Four lithium cells keep a robot's encoders alive while it is switched off. They need a holder on the inside of a 2 mm steel panel.

- Cells: 14.5 mm diameter, 26.5 mm long over their tabs, 10 g each, with a thin lead (about 2 mm) at either end.
- The cells stand with one end toward the panel. Both leads must leave on the side away from it.
- Room on the panel: 21 mm wide, 70 mm long, 35 mm deep.
- The holder is fixed from outside through the panel and comes off to change cells.
- It rides on a fixed base: no load but the cells' weight and handling.
- Dry, indoors. 300 holders a year.

The cells stand in one row, which suits the narrow room. Each has a cup of 14.9 mm, 0.4 mm over the cell, at 16.5 mm pitch. That leaves 1.6 mm between cups, in a block of 19 × 68 × 32 mm. The cups are 30 mm deep and open toward the panel, which closes them. The 2 mm floor has a 9.5 mm hole for the near lead.

The lead at the panel end has to come back past its cell, so a 2.4 mm groove runs the full height beside each cup. The grooves point into the corners between cups, where there is material to spare. Two 2.3 mm pilot holes for tapping screws use the opposite corners.

The same lead sets the cups' depth, as it has to cross the end of its cell. Cups of 28 mm would leave 28 − 26.5 = 1.5 mm there, and a lead of about 2 mm would be pinched against the steel. At 30 mm it has 3.5 mm. The bare panel would also leave the cell's tab uninsulated, so a 0.5 mm polyester sheet of the block's outline, with holes for the two screws, lies between block and panel, and no cell can short to the steel. It is stuck to the panel, so that it stays there when the holder comes off. Block and sheet take 32 + 0.5 = 32.5 of the 35 mm.

Deep cups with side grooves and thin walls would need a mould with long cores. At 300 a year, printing in PA12 powder avoids that tool, and the nylon takes tapping screws directly.

CAD program (FreeCAD, mm):

```python
"""Cell cradle. Four cups that hold the cells against the rear panel; one lead of each runs up a groove, and both leave through the cups' floor, at the top. The open face lies on z = 0, against a 0.5 mm insulating sheet stuck to the panel."""

import FreeCAD as App
import Part
from FreeCAD import Vector

CELL_D = 14.5
CELL_PITCH = 16.5
CRADLE_SIZE = (19, 68, 32)
CELL_PLAY = 0.4
CUP_DEPTH, LEAD_GROOVE_W, LEAD_GROOVE_OUT = 30, 2.4, 2  # the depth leaves 3.5 mm for the lead that crosses the cell's end
CELLS = [(0, (k - 1.5) * CELL_PITCH) for k in range(4)]
CRADLE_SCREWS, CRADLE_PILOT = [(-6, -CELL_PITCH), (6, CELL_PITCH)], 2.3


width, length, height = CRADLE_SIZE
reach = (CELL_D + CELL_PLAY) / 2 + LEAD_GROOVE_OUT

cradle = Part.makeBox(width, length, height, Vector(-width / 2, -length / 2, 0))
cradle = cradle.makeFillet(3, [e for e in cradle.Edges if abs(e.Length - height) < 1e-6])

# One cell's cup, lead hole and groove, with the groove along +x
cup = Part.makeCylinder((CELL_D + CELL_PLAY) / 2, CUP_DEPTH)
lead_hole = Part.makeCylinder((CELL_D - 5) / 2, height)
r = LEAD_GROOVE_W / 2
a, b = Vector(0, -r, 0), Vector(reach - r, -r, 0)
c, d = Vector(reach - r, r, 0), Vector(0, r, 0)
outline = Part.Wire([
    Part.LineSegment(a, b).toShape(),
    Part.Arc(b, Vector(reach, 0, 0), c).toShape(),
    Part.LineSegment(c, d).toShape(),
    Part.LineSegment(d, a).toShape(),
])
groove = Part.Face(outline).extrude(Vector(0, 0, height))

for x, y in CELLS:
    place = App.Placement(Vector(x, y, 0), App.Rotation(Vector(0, 0, 1), -135 if y > 0 else 45))
    for tool in (cup, lead_hole, groove):
        cradle = cradle.cut(tool.transformed(place.toMatrix()))

for x, y in CRADLE_SCREWS:
    cradle = cradle.cut(Part.makeCylinder(CRADLE_PILOT / 2, height, Vector(x, y, 0)))

result = cradle
Part.show(result)
```
